A small induction motor stands upright on a cover plate and drives an oil pump beneath it. We need its shaft, for 1,350 rpm and 0.08 N m.

Heights are from the plate's top face, negative below it:

- Two 626 bearings, bore 6 mm, at 1 to 7 mm and 60 to 66 mm. A spring loads them along the shaft with 25 N. Their inner rings must not move on it.
- Rotor: 25 mm long, bore 9 mm, from 22 to 47 mm. It goes on from below and must hold without a key.
- Coupling: bore 6.2 mm, with a slot 2.2 mm wide across it. A 2 x 10 mm spring pin through the shaft at -15 mm drives the slot.
- The pump's own shaft ends at -22 mm. Above, space ends at 70 mm.

Dry above the plate, oil mist below. Quantity: 4,000 a year.

Nothing rubs on this shaft, so it needs accurate seats but no hardening. I turn it from C45 steel, 86 mm long, and grind the seats.

The bearing seats are 6.004 mm, a light press fit. Between them the shaft is thicker, and its shoulders at 7 and 60 mm set the bearings' distance and take the 25 N.

The rotor seat is 9.016 mm, so the warmed rotor shrinks on with 0.016 mm and needs no key. Below the seat the shaft is eased to 8.9 mm, and the rotor slides freely until it reaches the seat. The end below the lower bearing is eased to 5.9 mm for the same reason. That also leaves 0.3 mm of play in the coupling, which takes up small errors.

The 2 mm cross hole is the weakest place. There 80 N mm / (π x 5.9³ / 16 - 2 x 5.9² / 6) gives about 3 MPa.

The part in CadQuery (millimetres):

```python
"""Motor shaft."""

import cadquery as cq

LIGHT = 0.004
TIGHT = 0.016
PLATE_TOP = 165
STATOR_Z = 22
BEARING_W = 6
BEARING_Z = (1, 60)
SHAFT_D, ROTOR_SEAT, SHAFT_END, SHAFT_EASE = 6, 9, -20, 0.1  # eased where bearing and rotor pass
PIN_D = 2
COUPLING_L = 28
COUPLING_Z = 130
COUPLING_SLOT = 12
SLOT_SPARE = 4


def turned(*points):
    """A solid of revolution about z from (radius, height) corners."""
    return cq.Workplane("XZ").polyline(points).close().revolve(360, (0, 0), (0, 1))


def radii(profile):
    return [(d / 2, z) for d, z in profile]


MOTOR_PIN_Z = COUPLING_Z + COUPLING_L - COUPLING_SLOT + SLOT_SPARE - PLATE_TOP
JOURNAL_D, ROTOR_FIT = SHAFT_D + LIGHT, ROTOR_SEAT + TIGHT
SHOULDERS, SHAFT_TOP = (BEARING_Z[0] + BEARING_W, BEARING_Z[1]), BEARING_Z[1] + BEARING_W
MOTOR_SHAFT = [(SHAFT_D - 1, SHAFT_END), (SHAFT_D - SHAFT_EASE, SHAFT_END + 0.5), (SHAFT_D - SHAFT_EASE, BEARING_Z[0] - 1), (JOURNAL_D, BEARING_Z[0]),
               (JOURNAL_D, SHOULDERS[0]), (ROTOR_SEAT - SHAFT_EASE, SHOULDERS[0]), (ROTOR_SEAT - SHAFT_EASE, STATOR_Z - 1), (ROTOR_FIT, STATOR_Z),
               (ROTOR_FIT, SHOULDERS[1]), (JOURNAL_D, SHOULDERS[1]), (JOURNAL_D, SHAFT_TOP - 0.5), (SHAFT_D - 1, SHAFT_TOP)]

shaft = turned((0, SHAFT_END), *radii(MOTOR_SHAFT), (0, MOTOR_SHAFT[-1][1]))
pin_hole = cq.Workplane("YZ", origin=(0, 0, MOTOR_PIN_Z)).circle(PIN_D / 2).extrude(SHAFT_D / 2, both=True)

result = shaft.cut(pin_hole)
```
